- Forms the mouth of the spout through which leftover powder is drained from a tablet press's hopper, and carries the gate that shuts it.
- Datum: the spout's axis, with z = 0 at the end of the tube.
- Spout: stainless tube, 48 mm outside and 45 mm inside, pointing 35° below level. The joint is permanent and must have no crevice inside.
- Gate: a flat 3 mm plate that swings across the mouth. It pivots on an M5 shoulder screw 42 mm to one side of the axis, and is held by an M5 thumb screw 42 mm to the other side.
- Loads: finger force and the weight of the powder.
- Food powder, frequent washing.
- 60 are needed each year.

The gate seals only by lying flat, so the flange must stay flat through welding and give the M5 screws enough thread. A 5 mm plate of stainless 304 does both: at 0.8 mm pitch it holds six turns, with no nuts behind to catch powder.

The outline is a rounded lozenge, about 111 x 74 mm. It is wide only where it is needed. Some 13 mm of land surrounds the mouth at its narrowest, and at least 10 mm of metal surrounds each screw hole.

The 45 mm hole matches the tube's bore, so the plate sits on the tube's end and the passage has no step. The weld runs round the outside of the tube, away from the sealing face. It must go right through the 1.5 mm wall to leave no crevice inside.

The blank is laser cut and the two holes are drilled and tapped. The flange is polished after welding.

The part in OpenSCAD (millimetres):

```openscad
// Drain flange.

$fn = 96;

BOTH = [-1, 1];
DRAIN_FLANGE_T = 5;
SPOUT_D = 48;
GATE_SPAN = 42;
eps = 0.01;

// A through bore from z = 0 up to z = to.
module bore(d, to) {
    translate([0, 0, -eps])
        cylinder(d = d, h = to + 2 * eps);
}

// A rhombus with rounded corners, each circle tangent to the two sides it joins.
module lozenge(thickness) {
    a = GATE_SPAN + 24;  // centre to the sharp corner on x
    b = 42;              // centre to the sharp corner on y
    end_r = 12;
    side_r = 26;
    edge = norm([a, b]);

    linear_extrude(thickness)
        hull()
            for (s = BOTH) {
                translate([s * (a - end_r * edge / b), 0]) circle(end_r);
                translate([0, s * (b - side_r * edge / a)]) circle(side_r);
            }
}

difference() {
    lozenge(DRAIN_FLANGE_T);
    bore(SPOUT_D - 3, DRAIN_FLANGE_T);
    for (s = BOTH)
        translate([s * GATE_SPAN, 0, 0])
            bore(5, DRAIN_FLANGE_T);  // M5
}
```
